Germicidal lamps on a robot's side stand in a mirror-lined niche, behind a hoop of 5 mm wire that comes off whenever a lamp is changed. This post holds one leg of the hoop. It stands on the 0.8 mm mirror sheet and is fixed by an M4 × 8 screw from behind; measured from the mirror, the leg's end lies at 11 mm and the niche's mouth at 35 mm. Lamps come within 24 mm of the post's axis on one side and the niche's wall within 12 mm on the other. People and trolleys press on the hoop as they brush past, and the leg must be released from outside with a small key. It lives in UV-C and disinfectant; 600 a year.

UV-C would make a plastic post brittle, so I turn it from stainless 303, which cuts freely and withstands the disinfectant. It is 12 mm in diameter and 22 mm high. That leaves 6 mm to the wall and keeps it well inside the niche.

A 5.2 mm bore, 11 mm deep, takes the leg. It ends in a step at 11 mm from the mirror, where the leg's end lands, so a push on the hoop goes into the post and not into the clamping screw. The foot has an M4 thread 9 mm deep for the screw from behind.

An M3 set screw enters from the side at 17 mm, halfway up the bore, where a key reaches it from outside. Loosening it frees the leg, and the post stays in place.

The model, in CadQuery:

```python
"""Guard post. Takes a leg of the lamp guard; its set screw is reached from outside, for a change of lamps."""

import cadquery as cq

GUARD_D = 5
GUARD_POST, GUARD_SET_Z = (12, 22, 11, 9), 17  # diameter, height, depth of the bore and of the thread; the set screw's height


def turned(profile):
    return cq.Workplane("XZ").polyline(profile).close().revolve(360, (0, 0, 0), (0, 1, 0))


d, high, deep, screwed = GUARD_POST
bore, core = GUARD_D / 2 + 0.1, 1.65
post = turned([(2, 0), (d / 2, 0), (d / 2, high - 0.5), (d / 2 - 0.5, high), (bore, high), (bore, high - deep), (core, high - deep - 0.6 * (bore - core)), (core, screwed), (2, screwed)])
post = post.cut(cq.Workplane("XZ").center(0, GUARD_SET_Z).circle(1.5).extrude(-d))

result = post
```
